A 3.96 mm steel shaft carries the worm in each drive of a camera head and turns at about 66 rpm in two bearings, of which this is one. It sits in a 6.00 mm reamed hole in a 1.5 mm steel lug; at one end of the shaft, the worm's 9 mm hub and a gear's 6 mm boss face each other 4.00 mm apart across the bearing and must locate the shaft with less than 0.1 mm of end play. Expect up to 31 N of thrust and 15 N of radial load, with grease, indoors; the two drives together use four, so the yearly need is 12,000.

At 66 rpm and 15 N a greased plain bearing is enough: on about 3.3 mm of bore the pressure is 15 / (4 × 3.3) = 1.1 MPa. I turn it from brass bar, which runs well on steel and cuts quickly.

The lug is only 1.5 mm thick, too short for a steady bearing, so the body goes through it and stands out behind. With a flange 1 mm thick and a body of 2.93 mm, the whole is 3.93 mm long. Between faces 4.00 mm apart that leaves 0.07 mm of end play, without shims.

The flange is 8 mm across. It seats against the lug and takes the worm's thrust at about 1 MPa. Thrust the other way comes on the end of the body, at about 5 MPa, and the press fit has to hold it. The body is 6.03 mm for a press fit in the 6.00 mm hole, with a 0.3 mm chamfer to start it. The press closes the 4 mm bore by some 0.02 to 0.03 mm, which would take most of the shaft's play, so the bore is reamed back to 4.00 mm once the bush is in the lug. That leaves 0.04 mm of running play. The bore has a lead-in at both ends.

CAD program (OpenSCAD, mm):

```openscad
// Worm bush.

$fn = 96;

bush_d = 6;
bush_bore = 4;
bush_flange_d = 8;
bush_flange_t = 1;
bush_l = 2.93;
press = 0.03;
lead_in = 0.3;
eps = 0.01;

// Revolves (radius, z) points about Z.
module spin(points) {
    rotate_extrude() polygon(points);
}

// A hole along Z with a lead-in at each mouth.
module eased_bore(d, z0, z1) {
    r = d / 2;
    mouth = r + lead_in;
    spin([
        [0, z0 - eps], [mouth, z0 - eps], [mouth, z0],
        [r, z0 + lead_in], [r, z1 - lead_in],
        [mouth, z1], [mouth, z1 + eps], [0, z1 + eps]
    ]);
}

module flanged_bush(d, hole, flange_d, flange_t, length) {
    r = (d + press) / 2;
    difference() {
        spin([
            [0, -flange_t], [flange_d / 2, -flange_t], [flange_d / 2, 0],
            [r, 0], [r, length - lead_in], [r - lead_in, length], [0, length]
        ]);
        eased_bore(hole, -flange_t, length);
    }
}

flanged_bush(bush_d, bush_bore, bush_flange_d, bush_flange_t, bush_l);
```
